The pinion that moves a drilling quill is 40 mm across its teeth and is put in from the side through a 42 mm bore, which this piece then fills to carry the pinion's 22 mm shaft. From the quill's centre plane outward, the teeth end at 15 mm, the housing's boss, 76 mm across, ends at 112 mm, and a 56 mm lever hub turns from 121.1 mm on; the quill, 105 mm in diameter, slides past at right angles with its axis 68 mm from the pinion's. The shaft turns slowly by hand or power under up to 2.4 kN from the teeth, shared with a second bearing beyond them; it is greased, and 200 pieces are needed a year.

A slow, greased shaft runs well in cast iron, and continuously cast bar can be turned without a pattern. The body is 41.95 mm and the bore 22 mm right through. That supports the shaft over 106 mm, so even the full 2.4 kN would average only 1 MPa.

The inner end stops 0.1 mm from the teeth and locates the pinion. There the quill's side comes within 17.7 mm of the pinion's axis, but the body's radius is 21 mm. I mill a flat 14 mm from the axis over the inner 22 mm. It clears the quill by 3.7 mm and leaves 3 mm of wall over the bore.

Outside, a flange 72 mm across and 9 mm thick lies on the boss and ends 0.1 mm under the lever's hub. Three M5 screws on a 58 mm circle would foul that hub, so their heads are sunk 5.5 mm.

The part in FreeCAD (millimetres):

```python
"""Quill pinion bush. z = 0 is the boss's face, 112 mm from the quill's centre plane; z points outward, and the quill lies toward +x."""

import math
import FreeCAD as App
import Part
from FreeCAD import Vector


def polar(radius, angle):
    return radius * math.cos(math.radians(angle)), radius * math.sin(math.radians(angle))


def circle(d, count, start=0):
    return [polar(d / 2, start + 360 * k / count) for k in range(count)]


CLEAR = {3: 3.4, 4: 4.5, 5: 5.5, 6: 6.6, 8: 9, 10: 11, 12: 13.5, 16: 17.5, 20: 22}
CAP_HEAD = {3: 5.5, 4: 7, 5: 8.5, 6: 10, 8: 13, 10: 16, 12: 18, 16: 24}  # ISO 4762
RUN = 0.05
PINION_BOSSES = (-122, 112)
QUILL_PINION_HALF = 15
PINION_BUSH_HOLES = circle(58, 3, 30)


def block(x, y, z):
    """A box between limits."""
    return Part.makeBox(x[1] - x[0], y[1] - y[0], z[1] - z[0], Vector(x[0], y[0], z[0]))


def turned(points):
    """A profile (radius, z) revolved about the Z axis."""
    corners = [Vector(r, 0, z) for r, z in points]
    profile = Part.Face(Part.makePolygon(corners + corners[:1]))
    return profile.revolve(Vector(0, 0, 0), Vector(0, 0, 1), 360)


def bush_body(start, shank, flange, hole, edge=0.5):
    """A flanged shank from start, in steps of (diameter, up to z), chamfered at both ends and bored through."""
    (d, shoulder), (flange_d, end) = shank, flange
    r = hole / 2
    return turned([
        (r + edge, start),
        (d / 2 - edge, start),
        (d / 2, start + edge),
        (d / 2, shoulder),
        (flange_d / 2, shoulder),
        (flange_d / 2, end - edge),
        (flange_d / 2 - edge, end),
        (r + edge, end),
        (r, end - edge),
        (r, start + edge),
    ])


def drilled(holes, d, thick, sink):
    """Clearance holes through a flange from z = 0 to thick, counterbored by sink."""
    clear, head = CLEAR[d] / 2, (CAP_HEAD[d] + 1 + (d > 6)) / 2
    tool = turned([(0, 0), (clear, 0), (clear, thick - sink), (head, thick - sink), (head, thick), (0, thick)])
    return [tool.translated(Vector(u, v, 0)) for u, v in holes]


bush = bush_body(QUILL_PINION_HALF + 0.1 - PINION_BOSSES[1], (42 - RUN, 0), (72, 9), hole=22)
bush = bush.cut(block((14, 30), (-30, 30), (-97, -75)))  # clears the quill
for hole in drilled(PINION_BUSH_HOLES, 5, 9, 5.5):
    bush = bush.cut(hole)

result = bush.removeSplitter()
Part.show(result)
```
